Fitters hoist a complete gearmotor, up to 70 kg, by a single point on its adapter flange.

- The point is held by one of the flange's own M10 bolts, on a machined pad 20 mm across.
- The flange's upper edge runs 13.7 mm above the bolt's centre. A shackle with a 12 mm pin must pass over it.
- The adapter's round waist, with ribs to 63 mm radius, lies behind the pad. The bolt is 82.5 mm from its axis.
- Up to 4 mm may be added under the bolt head.
- Allow for twice the weight when the hoist jerks: 1.4 kN.
- It stays on the machine in a dusty hall that is hosed down.
- 2,000 a year are needed.

The pull lies in the plane of the flange, so a flat plate is enough: 4 mm S355, laser-cut, tumbled to take off sharp edges, and painted.

The outline is two circles joined by tangents: a 13 mm radius foot round an 11 mm bolt hole, and a 17 mm radius eye round a 23 mm hole, 26 mm apart. Set at 48° from the horizontal, the eye's centre stands 19 mm above the bolt. About 17 mm of its hole then shows over the flange's edge, enough for the 12 mm pin and for shackle ears up to 22 mm across, and the eye clears the ribs.

Beside the hole 5.5 mm of steel remains on each side: 1,400 N / (2 × 5.5 × 4) = 32 MPa in plain tension. But a 12 mm pin in a 23 mm hole also bends the loop: taken as a free ring of 14.25 mm mean radius, 0.318 × 1,400 × 14.25 / (4 × 5.5² / 6) = 315 MPa, and the tight curve raises this by 15% at the hole's edge, to about 360 MPa. That just reaches the 355 MPa yield, though only in the skin under the pin, and the foot stiffens the loop. The loop as a whole gives way only at about 4 × 355 × (4 × 5.5² / 4) / 14.25 = 3,000 N, twice the jerking pull. The pull acts 17 mm beside the bolt, a turning moment of 24 Nm that the bolt's clamping must hold by friction. So the eye and its bolt go in the upper right hole, seen from the bolt heads, with the eye leaning left: there a slip can only tighten the bolt as the eye swings upright. On the upper left bolt, leaning right, a slip would turn the head anticlockwise and could unscrew the one bolt that carries the load.

CAD program (CadQuery, mm):

```python
"""Lifting eye."""

import math
import cadquery as cq

CLEAR = {3: 3.4, 4: 4.5, 5: 5.5, 6: 6.6, 8: 9.0, 10: 11.0, 12: 13.5}
EYE_T = 4
EYE_FOOT_R = 13
EYE_R = 17
EYE_HOLE = 23
EYE_REACH = 26


def polar(r, degrees):
    return r * math.cos(math.radians(degrees)), r * math.sin(math.radians(degrees))


def link_outline(r0, r1, reach):
    """Two circles, at the origin and at reach along X, with their common tangents."""
    spread = math.degrees(math.asin((r1 - r0) / reach))
    (x0, y0), (x1, y1) = polar(r0, 90 + spread), polar(r1, 90 + spread)
    return (
        cq.Workplane("XY")
        .moveTo(x0, y0)
        .threePointArc((-r0, 0), (x0, -y0))
        .lineTo(reach + x1, -y1)
        .threePointArc((reach + r1, 0), (reach + x1, y1))
        .close()
    )


def eye_outline():
    return link_outline(EYE_FOOT_R, EYE_R, EYE_REACH)


# Fitted on the upper right bolt, seen from the bolt heads, and leaning left, so that a slip tightens the bolt
eye = (
    eye_outline()
    .extrude(EYE_T)
    .faces(">Z")
    .workplane(origin=(0, 0, EYE_T))
    .hole(CLEAR[10])
    .faces(">Z")
    .workplane(origin=(EYE_REACH, 0, EYE_T))
    .hole(EYE_HOLE)
)

result = eye
```
